When a hand-swung arm folds flat, two of its links end up side by side with 45 mm between their walls. A rubber buffer on one link should take the blow before the elbow's hard stops land. We need the piece on the other link that meets it.

- The buffer is a cone 20 mm high and Ø22 at its free end, where a 3 mm rounded edge leaves a flat face of about Ø16.5. It must be squeezed by 8 mm at the moment the hard stops touch.
- Your piece stands on the flat steel wall of the opposite link, in line with the buffer. An M8 screw comes through that link from behind and stands 15 mm proud of the wall.
- The blow along the axis is about 0.5 kN.

It sits at hand height and is brushed by sleeves and by a rubber hose. Quantity is 25 a year, for indoor use.

The length follows from the gap: 45 mm between walls, less a buffer squeezed from 20 to 12 mm, leaves 33 mm.

A plain round post does it. At Ø22 its chamfered end keeps a flat of Ø18, a little wider than the buffer's face. Squeezed to 12 mm, the rubber swells to about Ø30 and laps over the rim, but the chamfer leaves only blunt edges of 135° there, so none cuts into it. The blow of 0.5 kN over the chamfered end's 254 mm² is 2 MPa, so strength decides nothing here.

The foot is flat and has a blind M8 thread, 18 mm deep. The screw reaches in 15 mm and pulls the post tight to the wall before it can bottom. The free end stays closed and smooth, with a 2 mm chamfer for hose and sleeves.

I turn it from stainless 304 bar and part it off. Paint would wear off where the rubber rubs, and stainless needs none.

The part in CadQuery (millimetres):

```python
"""Fold stop. Meets link 1's rubber buffer as the first elbow folds flat, and spares the stop pins."""

import cadquery as cq

PITCH = {3: 0.5, 4: 0.7, 5: 0.8, 6: 1.0, 8: 1.25, 10: 1.5, 12: 1.75, 16: 2.0, 20: 2.5}
TAP_DRILL = {3: 2.5, 4: 3.3, 5: 4.2, 6: 5.0, 8: 6.8, 10: 8.5, 12: 10.2, 16: 14.0, 20: 17.5}
LINK_W = 60
TUBE_W = 50  # width of the link that carries this post; the buffer's link is LINK_W wide
BLOCK_PITCH = 100
FOLD_BUFFER_L, FOLD_SQUEEZE, CATCH_D = 20, 8, 22  # the rubber gives this much before the stop pins land
CATCH_L = BLOCK_PITCH - (LINK_W + TUBE_W) / 2 - FOLD_BUFFER_L + FOLD_SQUEEZE


def blind_tap(body, face, m, depth):
    """A blind thread in the middle of a face, drilled three pitches deeper."""
    body = body.faces(face).workplane(origin=(0, 0, 0)).hole(m, depth)
    return body.faces(face).workplane(origin=(0, 0, 0)).hole(TAP_DRILL[m], depth + 3 * PITCH[m])


pin = cq.Workplane("XY").circle(CATCH_D / 2).extrude(CATCH_L)
pin = pin.faces(">Z").edges().chamfer(2)
pin = blind_tap(pin, "<Z", 8, 18)

result = pin
```
